- Clamps a post into a socket in a pickup's bed, and is turned by hand.
- It runs on the post's 1-14 UNS thread, 25.4 mm across, and presses on a washer 47.6 mm across. Datum: that washer's top.
- A beam crosses above, with its underside 17.1 mm up; this sinks by 0.8 mm when the frame settles. The nut must still slacken by a full turn, 1.8 mm, with the beam in place.
- Round the post, the beam has a socket 33 mm across, reaching 17 mm up from its underside.
- The post's downward load, 21.9 kN, passes through the thread.
- It should hold its setting on the road.
- Exposed to salt water. 4,000 are needed a year.

Height is the problem: I want about one diameter of thread, but there is room for only 14 or 15 mm under the beam. So the nut has two parts. The hexagon is 14 mm tall, which leaves 3.1 mm of travel, or 2.3 mm after settling. That is 1.3 turns. Above it a round collar, 32.2 mm across and 12.5 mm tall, runs up into the beam's socket with 0.4 mm of room all round. Together they give 26.5 mm.

The hexagon is stock bar, 44.45 mm across flats, which is large enough to grip by hand; its chamfered lower face stays within the washer. C45 is strong enough and turns well; zinc plating protects it. A slug is sawn off, turned from both sides, drilled and tapped M6 through one flat, and then tapped for the post, which clears the burr.

Its corners are chamfered at 30 degrees, the collar has a 1 mm lead, and both mouths of the thread have 0.5 mm. The fine thread's lead angle is 1.4 degrees, so a steady load can't unscrew the nut. Shaking on the road can, as the nut is only hand-tight: with nothing else to lock it, it may back off by 2.3 mm, until it meets the settled beam, and so miss the need to hold its setting. So one flat of the hexagon has an M6 tapped hole, 7 mm up and through to the thread, for a stainless set screw with a nylon tip. The screw is 8 mm long and sits about 1.5 mm below the flat. It is set to drag on the post's thread with 0.5 N·m, and threadlocker on its own thread keeps it there.

Tightened by hand with 3 N·m, the nut clamps with about 600 N. This pushes it back round the thread with 600 N × 1.81 mm / 2π = 0.17 N·m, so the drag alone holds it nearly three times over, yet lets it turn by hand. A load on the post adds to that push, but adds far more friction.

The model, in FreeCAD:

```python
"""Nut."""

import FreeCAD as App
import Part
from FreeCAD import Vector
from math import cos, radians, sin, tan

SOCKET_D = 33
POST_D = 25.4
NUT_AF, NUT_H, NUT_CHAMFER = 44.45, 14, 30
COLLAR_D, COLLAR_H, COLLAR_LEAD, MOUTH = SOCKET_D - 0.8, 12.5, 1, 0.5
SCREW_D, SCREW_Z = 6, 7  # tapped M6, for a nylon-tipped set screw that drags on the post's thread

flat, collar, bore, top = NUT_AF / 2, COLLAR_D / 2, POST_D / 2, NUT_H + COLLAR_H
corner = flat / cos(radians(30))
drop = (corner - flat) * tan(radians(NUT_CHAMFER))

points = [
    (bore, MOUTH), (bore + MOUTH, 0), (flat, 0), (corner, drop), (corner, NUT_H - drop), (flat, NUT_H),
    (collar, NUT_H), (collar, top - COLLAR_LEAD), (collar - COLLAR_LEAD, top), (bore + MOUTH, top),
    (bore, top - MOUTH),
]
# drawn towards the middle of a flat, so that the seam stays off the hexagon's corners
wire = Part.makePolygon([Vector(0, r, z) for r, z in points + points[:1]])
profile = Part.Face(wire).revolve(Vector(0, 0, 0), Vector(0, 0, 1), 360)

screw_hole = Part.makeCylinder(
    SCREW_D / 2, corner, Vector(0, 0, SCREW_Z), Vector(0, -1, 0)
)  # through one flat only

corners = [Vector(corner * cos(radians(a)), corner * sin(radians(a)), 0) for a in range(0, 360, 60)]
hexagon = Part.Face(Part.makePolygon(corners + corners[:1]))
nut = hexagon.extrude(Vector(0, 0, top)).common(profile).cut(screw_hole)

result = nut
Part.show(result)
```
